The tail cover of a 30 kg robotic mower holds two charging contacts, and people lift the tail by it with 150 N, which must press a switch strip of 160 × 14 × 4 mm; positions are x from the centre plane, y behind the machine's middle and z above the ground. The chassis inside is 210 mm wide and ends at y 285 with its floor at z 50, screw holes under the floor at x ±85, y 268, and lugs with their tops at x ±126, y 198, z 160; side covers meet the part at y 186. The contacts, with 7 mm necks flattened to 5.5 mm, face rearward at x ±15, z 135, the wheel axles pass at y 240, z 88, hatches stay free below (x ±72, to y 280) and above z 187 (x ±94, to y 284), and a sounder inside must be heard; it stands in rain, and 20 are needed a year.

Lifting shapes this cover. The fingers reach into a pocket 170 mm wide and up to 21 mm deep, and the switch strip is bonded under its roof, close to the back. The strip sets that back at y 317: the tail tapers, so at the strip's ends the roof is 15 mm deep, which takes the 14 mm strip with about 1 mm to spare. With the back at y 320 it would be only 12 mm deep there, and the strip would stand out by about 2 mm. Two gussets lead the pull down to a 5 mm tongue under the chassis floor, which pushes the chassis up directly, so the lift doesn't hang on screws. The pull acts about 39 mm behind the chassis edge. Tabs resting on the lugs, 87 mm ahead of that edge, balance it with 150 × 39 / 87 = 67 N.

It is printed in ASA and painted. Its width stands upright in the printer, so the layers lie in the plane of the lifting force, and the pull in the gussets doesn't part them. The tabs do bend across the layers: 34 N on each, 28 mm from the wall, gives 34 × 28 / 233 = 4.1 MPa in their 14 × 10 mm section. So does the grip's roof between the gussets: its 3 × 42 mm back wall alone would see 150 × 170 / 8 / 882 = 3.6 MPa. Printed ASA bears about 20 MPa across its layers.

The contacts sit in a shallow slot. Their holes have flats with 0.3 mm of play, so the necks can't turn when nuts are tightened. The tongue and top edge are cut back round both hatches, and 23 slots let the sounder out.

The part in build123d (millimetres):

```python
"""Rear fascia."""

import math
from collections import namedtuple
from functools import cache
from build123d import *

WALL = 3
BODY_CORNERS = (400, 42, 36, 24, 24, 36, 36, 450)
BODY_LINES = [  # the grey body's creases from the top down, each from nose to tail
    [(0, -345, 171), (112, -331, 171), (152, -150, 184), (233, -86, 130), (226, 88, 130), (137, 170, 198), (113, 281, 201), (0, 290, 201)],
    [(0, -354, 155), (129, -338, 155), (170, -176, 168), (266, -107, 116), (262, 80, 117), (158, 178, 186), (136, 314, 192), (0, 328, 192)],
    [(0, -356, 142), (132, -340, 142), (172, -176, 150), (266, -108, 108), (262, 81, 108), (161, 174, 160), (139, 317, 166), (0, 331, 166)],
    [(0, -357, 136), (133, -341, 136), (173, -176, 140), (266, -108, 102), (262, 81, 102), (176, 168, 150), (150, 325, 158), (0, 339, 158)],
    [(0, -363, 100), (140, -346, 100), (175, -176, 100), (266, -109, 68), (262, 82, 68), (178, 150, 68), (156, 326, 68), (0, 340, 68)],
    [(0, -368, 94), (145, -350, 94), (176, -176, 94), (266, -109, 58), (262, 82, 58), (179, 150, 58), (161, 331, 58), (0, 345, 58)],
]
BODY_FLOOR, NOSE_FLOOR, BODY_SEAM, SEAM = 45, 84, 186, 0.6
FRONT_WELL = [(-312, 30), (-308, 112, 30), (-262, 148, 60), (-196, 153, 30), (-150, 112, 30), (-150, 30)]
DECK_FOOT = 214
CONTACT_X, CONTACT_Y, CONTACT_Z = 15, 331, 135
CONTACT_NECK, CONTACT_FLATS = 7, 5.5  # the contact's neck fills the wall and can't turn in it
TUB_Y = 285
TUB_FLOOR = 50
TUB_RIM = 182
GASKET_GAP = 2
SHEET = 3.04
LID_LOW = TUB_RIM + GASKET_GAP
LID_TOP = LID_LOW + SHEET
BODY_LUG_X, BODY_LUG_Y, BODY_LUG_Z = 126, (174, 198), 160
FASCIA_SCREW = (85, 268)
BATTERY_Y = 215
Hatch = namedtuple("Hatch", "y opening screws")  # half of each, about y
SERVICE_HATCH = Hatch(223, [(80, -47, 4), (80, 47, 4)], [(86, -52), (89, 0), (86, 52), (30, 56)])
HATCH_RIM = 14
WHEEL_R = 88
FRONT_AXLE = -250
REAR_AXLE = 240
ADD, CUT, KEEP = Mode.ADD, Mode.SUBTRACT, Mode.INTERSECT
X, Y, Z = Vector(1, 0, 0), Vector(0, 1, 0), Vector(0, 0, 1)
CENTRE = [(0, 0)]
SIDES = (1, -1)


def sin(angle):
    return math.sin(math.radians(angle))


def tan(angle):
    return math.tan(math.radians(angle))


def both(spots):
    """Each spot and its twin across the centre plane."""
    return [(side * u, *rest) for u, *rest in spots for side in SIDES]


def whole(half):
    """A symmetric outline from one half of it."""
    return [*half, *[(-u, *rest) for u, *rest in reversed(half) if u]]


def inset(corners, by):
    """An anticlockwise outline of (u, v, radius), moved inward."""
    moved = []
    for a, b, c in zip(corners[-1:] + corners[:-1], corners, corners[1:] + corners[:1]):
        come, go = (Vector(b[:2]) - Vector(a[:2])).normalized(), (Vector(c[:2]) - Vector(b[:2])).normalized()
        spot = Vector(b[:2]) + Z.cross(come + go) * (by / (1 + come.dot(go)))
        moved.append((spot.X, spot.Y, max(b[2] - by * math.copysign(1, come.cross(go).Z), 0)))
    return moved


def outline(corners):
    """A sketch from corners (u, v) or (u, v, radius)."""
    with BuildSketch() as sketch:
        with BuildLine():
            Polyline(*[corner[:2] for corner in corners], close=True)
        make_face()
        for u, v, radius in (corner for corner in corners if len(corner) > 2 and corner[2]):
            fillet(sketch.vertices().sort_by_distance((u, v, 0))[0], radius)
    return sketch.sketch


def rect(u0, u1, v0, v1, radius=0):
    return outline([(u0, v0, radius), (u1, v0, radius), (u1, v1, radius), (u0, v1, radius)])


def plane(axis, at):
    """Sketch planes: across x the sketch reads (y, z), across y (x, z), across z (x, y)."""
    return {"x": Plane.YZ.offset(at), "y": Plane.XZ.offset(-at), "z": Plane.XY.offset(at)}[axis]


def pad(axis, start, end, sketch, mode=ADD):
    low, high = sorted((start, end))
    extrude(plane(axis, low) * sketch, high - low, dir={"x": X, "y": Y, "z": Z}[axis], mode=mode)


def rounds(axis, start, end, d, spots=CENTRE, mode=ADD):
    with BuildSketch() as sketch:
        with Locations(*spots):
            Circle(d / 2)
    pad(axis, start, end, sketch.sketch, mode)


def block(x0, x1, y0, y1, z0, z1, mode=ADD):
    pad("z", z0, z1, rect(x0, x1, y0, y1), mode)


def spun(profile, mode=ADD):
    """Revolves corners (diameter, z) about the z axis."""
    revolve(Plane.XZ * outline([(d / 2, *rest) for d, *rest in profile]), Axis.Z, mode=mode)


@cache
def turned(profile):
    with BuildPart() as part:
        spun(profile)
    return part.part


def crease(line, depth, drop=0, level=None):
    """One of the body's creases as a closed wire, moved inward by depth."""
    corners = whole([(x, y, radius, z) for (x, y, z), radius in zip(line, BODY_CORNERS)])
    plan = inset([corner[:3] for corner in corners], depth)
    spots = [Vector(x, y, level or corner[3] - drop) for (x, y, _), corner in zip(plan, corners)]
    bends = []
    for a, b, c, (_, _, radius) in zip(spots[-1:] + spots[:-1], spots, spots[1:] + spots[:1], plan):
        back, on = Vector((a - b).X, (a - b).Y), Vector((c - b).X, (c - b).Y)
        half = back.get_angle(on) / 2
        reach = radius / tan(half)
        bends.append(Edge.make_bezier(b + (a - b) * (reach / back.length), b, b + (c - b) * (reach / on.length), weights=[1, sin(half), 1]))
    return Wire([edge for bend, after in zip(bends, bends[1:] + bends[:1]) for edge in (bend, Edge.make_line(bend @ 1, after @ 0))])


@cache
def body_form(depth):
    """The mower's whole grey body, whose tail is this cover, as one solid. Its inner forms open out at the top."""
    top = BODY_LINES[0]
    lip = [crease(top, depth, level=235), crease(top, depth, depth)] if depth else [crease(top, 2 * WALL, level=230), crease(top, 2 * WALL), crease(top, 0)]
    wires = [*lip, *[crease(line, depth, depth * 0.8) for line in BODY_LINES[1:]], crease(BODY_LINES[-1], depth, level=BODY_FLOOR - depth)]
    return Solid.make_loft(wires, ruled=True)


@cache
def body_wall():
    with BuildPart() as part:
        add(body_form(0))
        add(body_form(WALL), mode=CUT)
        for side in SIDES:
            pad("x", side * 125, side * 300, outline(FRONT_WELL), CUT)
        block(-200, 200, -400, FRONT_AXLE, 0, NOSE_FLOOR, CUT)
    return part.part


def body_tabs(spots, play=0, z=BODY_LUG_Z):
    """Tabs from the cover's wall to the lugs on the chassis"""
    for x, y in spots:
        side = math.copysign(1, x)
        block(x - side * 7, x + side * 64, y - 7, y + 7, z + play, z + 10)
    rounds("z", z, z + 10, 2.8, spots, CUT)


HAND_GRIP, GRIP_LEAD_X = (85, 76, 112, 317), 45  # half its width, its sill, its roof, and its back, which leaves room for the switch strip's ends
CORNER_STUD = (151, 310.5, 138)


def neck_outline(play):
    with BuildSketch() as sketch:
        Circle((CONTACT_NECK + play) / 2)
        Rectangle(CONTACT_FLATS + play, 2 * CONTACT_NECK, mode=KEEP)
    return sketch.sketch


def hatch_outline(hatch, grow):
    return outline(inset(whole(hatch.opening), -grow))


slot, grip = (64, CONTACT_Z - 7, CONTACT_Z + 14), HAND_GRIP
with BuildPart() as seam:
    block(-200, 200, 270, 400, 171, 175)
    add(body_form(1), mode=CUT)
with BuildPart() as part:
    body_tabs(both([(BODY_LUG_X, BODY_LUG_Y[1])]))
    block(-95, 95, FASCIA_SCREW[1] - 8, 360, BODY_FLOOR, TUB_FLOOR)  # tongue under the chassis floor
    block(-73, 73, BATTERY_Y, TUB_Y - 5, BODY_FLOOR, TUB_FLOOR, CUT)
    for side in SIDES:  # gussets lead the lift from the hand grip to the tongue
        pad("x", side * grip[0], side * (grip[0] + WALL), outline([(TUB_Y + 2, TUB_FLOOR), (360, TUB_FLOOR), (360, grip[2]), (grip[3] - WALL, grip[2])]))
    block(-slot[0] - WALL, slot[0] + WALL, CONTACT_Y - WALL, 360, slot[1] - WALL, slot[2] + WALL)
    block(-grip[0] - WALL, grip[0] + WALL, grip[3] - WALL, 360, grip[1] - WALL, grip[2] + WALL)
    add(body_form(WALL / 2), mode=KEEP)
    add(body_wall())
    block(-200, 200, BODY_SEAM + SEAM, 400, 0, 250, KEEP)
    pad("y", CONTACT_Y, 360, rect(-slot[0], slot[0], slot[1], slot[2], 6), CUT)
    with BuildSketch(plane("y", CONTACT_Y)):
        with Locations(*both([(43, CONTACT_Z + 3.5)])), GridLocations(7, 0, 5, 1):
            SlotOverall(13, 3.5, rotation=90)
    extrude(amount=1.2, mode=CUT)  # flutes beside the contacts
    for x, y, z in both([CORNER_STUD]):
        add(Plane((x, y, z), z_dir=(math.copysign(1, x), 0.6, 0.15)) * turned(((0, -1.5), (12, -1.5), (12, 2.5, 1.5), (5, 2.5), (5, 1.2), (0, 1.2))))
    pad("x", -grip[0], grip[0], outline([(grip[3], grip[2]), (grip[3], grip[1] + 18), (338, grip[1]), (360, grip[1]), (360, grip[2])]), CUT)  # hand grip
    pad("x", -200, 200, rect(150, REAR_AXLE + 20, 20, WHEEL_R + 20, 18), CUT)
    pad("z", LID_TOP, DECK_FOOT, Pos(0, SERVICE_HATCH.y) * hatch_outline(SERVICE_HATCH, HATCH_RIM + 1), CUT)  # lets the service hatch out
    rounds("y", grip[3] - WALL, grip[3], 3.5, [(GRIP_LEAD_X, grip[2] - 2)], CUT)
    add(seam.part, mode=CUT)
    rounds("z", BODY_FLOOR, TUB_FLOOR, 4, both([FASCIA_SCREW]), CUT)
    for spot in both([(CONTACT_X, CONTACT_Z)]):
        pad("y", CONTACT_Y - WALL, CONTACT_Y, Pos(spot) * neck_outline(0.3), CUT)
    with BuildSketch(plane("z", 180)):
        with Locations((0, 309)), GridLocations(6, 0, 23, 1):
            Rectangle(2.5, 14)
    extrude(amount=25, mode=CUT)  # vents

result = part.part
```
